A belt-driven lift needs a plate at each end, the same part top and bottom. Take the belt loop's centre as datum; x runs back to the column, y sideways.

- Outside: a pulley housing with a 56 x 60 mm foot and M5 threads at x ±20, y ±24.5. The loop passes through, 40 mm in x by 25 mm in y.
- Inside: two 20 mm rails end on the plate at y ±95 and take the belt's pull, up to 2,800 N.
- Inside: buffers with 8 mm long M4 studs at x −20, y ±95.
- Back: the column's face at x 35, with holes for M6 at y ±45 and ±85.
- Front: a sheet cover at x −40, with holes for M4 at y ±40 and ±92.

At the top, a fitter working from inside must push the housing out by 4 to 5 mm against 2,120 N, to tension the belt. Width is 220 mm.

The plate is a short beam: the housing pulls at y ±24.5 and the rails push back at ±95. That gives 1,400 N × 70.5 mm = 99 N m. The weakest section is beside the belt's window, where 27 mm of width is left. At 18 mm thickness the stress there is 99,000 / 1,458 = 68 N/mm², without counting on the housing's help. 6061-T6 bears that well.

The 18 mm also give the edges room for threads, M6 at the back and M4 at the front, so column and cover need no brackets. The window is 48 x 32 mm, which leaves the belt 4 mm and 3.5 mm a side.

Two M5 threads go right through at y ±24.5. Jack screws in them push the housing out with about 1,060 N each. Outline, window and face holes are milled from the inner face; the edges are tapped in a jig.

The model, in CadQuery:

```python
"""End plate."""

import cadquery as cq

PITCH = {2: 0.4, 3: 0.5, 4: 0.7, 5: 0.8, 6: 1, 8: 1.25}
CLEAR = {2: 2.4, 3: 3.4, 4: 4.5, 5: 5.5, 6: 6.6, 8: 8.5}
COLUMN_X = 88
COLUMN_W = 220
END_X = 13
END_T = 18
LIFT_X = 53
RAIL_Y = 95
BUFFER_X = -20
BELT_WINDOW = (48, 32, 7)


def both(width):
    return -width / 2, width / 2


def tapped(spots, m, depth):
    """Blind tapped holes at the workplane's points, drilled on under the thread."""
    drill = round(m - PITCH[m] + 0.001, 1)
    return spots.cboreHole(drill, m, depth, depth + 3 * PITCH[m])


END_BACK = COLUMN_X - LIFT_X
BOX_SCREW_X, BOX_SCREW_Y = 40, 49
COVER_YS = (-92, -40, 40, 92)

# The plate's outer face is z = 0, the belt runs about x = y = 0.
plate = cq.Workplane(origin=(END_X - LIFT_X, 0, -END_T)).box(
    END_BACK - (END_X - LIFT_X), COLUMN_W, END_T, centered=(False, True, False)
)

window_x, window_y, window_r = BELT_WINDOW
window = (
    cq.Workplane()
    .rect(window_x, window_y)
    .extrude(-END_T)
    .edges("|Z")
    .fillet(window_r)
)
plate = plate.cut(window)

# pulley housing
plate = (
    plate.faces(">Z")
    .workplane(origin=(0, 0, 0))
    .rarray(BOX_SCREW_X, BOX_SCREW_Y, 2, 2)
    .hole(CLEAR[5])
)

# buffers
plate = tapped(
    plate.faces("<Z")
    .workplane(origin=(0, 0, -END_T))
    .pushPoints([(BUFFER_X, y) for y in both(2 * RAIL_Y)]),
    4, 9.5,
)

# cover
plate = tapped(
    plate.faces("<X")
    .workplane(origin=(END_X - LIFT_X, 0, -END_T / 2))
    .pushPoints([(y, 0) for y in COVER_YS]),
    4, 8,
)

# column
plate = tapped(
    plate.faces(">X")
    .workplane(origin=(END_BACK, 0, -END_T / 2))
    .pushPoints([(y, 0) for y in (-85, -45, 45, 85)]),
    6, 14,
)

# jack screws, tapped through
plate = (
    plate.faces(">Z")
    .workplane(origin=(0, 0, 0))
    .pushPoints([(0, y) for y in both(BOX_SCREW_Y)])
    .hole(5)
)

result = plate
```
